Two of these lie lengthwise under a field robot's frame and carry its 21 kg petrol generator set, which is slid in by hand from the front. Measured forward from the middle of the rear hanging post, the front post stands at 355 mm, both posts being 30 mm square and ending on this piece's upper face; two engine bearers, 50 mm wide, lie across it at 70 and 290 mm, and 30 mm square cross members meet its inner side level with the posts. Allow for jolts of 3 g, mud and rain, and 24 pieces a year.

With jolts, one runner takes 21 kg x 9.81 x 3 / 2 = 310 N, half of it at each engine bearer. That is 155 N x 70 mm = 11 N m, or about 6 MPa in a 30 x 30 x 2 mm tube, so strength doesn't set the size. The posts do: a 30 mm tube gives their feet and the cross members a full face to weld to.

I saw it from S235 tube, 385 mm long. That is the 355 mm between the posts plus 15 mm at each end, so both posts stand wholly on it.

The ends stay open. Water runs out, and no vent is needed for welding. Hands pass the front end whenever the generator goes in or out, so the sawn edges are broken by 0.4 mm, inside and outside.

The part in build123d (millimetres):

```python
"""Cradle runner. z runs forward from its rear end, which lies 15 mm behind the middle of the rear post; y points up."""

from build123d import *

WHEELBASE = 1400
INSET = 100
FRAME_L = WHEELBASE + 2 * INSET
BEARER_XS = (430, -370)
EDGE_BREAK = 0.4  # chamfer on the cut edges that a hand meets, where a piece is too large to tumble
CRADLE = 30
CRADLE_WALL = 2
CRADLE_XS = (FRAME_L / 2 - CRADLE / 2, BEARER_XS[0])
CUT = Mode.SUBTRACT


def pad(w, h, r, z0, z1, at=((0, 0),), on=Plane.XY, mode=Mode.ADD):
    """A rectangle with round corners, extruded."""
    with BuildSketch(on.offset(z0)) as outline:
        with Locations(*at):
            RectangleRounded(w, h, r)
    extrude(outline.sketch, amount=z1 - z0, dir=on.z_dir, mode=mode)


def break_edges(ends, inner=False):
    """Chamfers the outlines of these faces; inner: also their openings, such as a tube's bore."""
    chamfer([edge for face in ends for edge in (face if inner else face.outer_wire()).edges()], EDGE_BREAK)


def tube_radius(wall):
    return 1.5 * wall


def tube(w, wall, length, h=None):
    """Rectangular hollow section along z."""
    pad(w, h or w, tube_radius(wall), 0, length)
    pad(w - 2 * wall, (h or w) - 2 * wall, tube_radius(wall) - wall, 0, length, mode=CUT)


with BuildPart() as p:
    tube(CRADLE, CRADLE_WALL, CRADLE_XS[0] - CRADLE_XS[1] + CRADLE)
    break_edges(p.faces().filter_by(Plane.XY), inner=True)

result = p.part
```
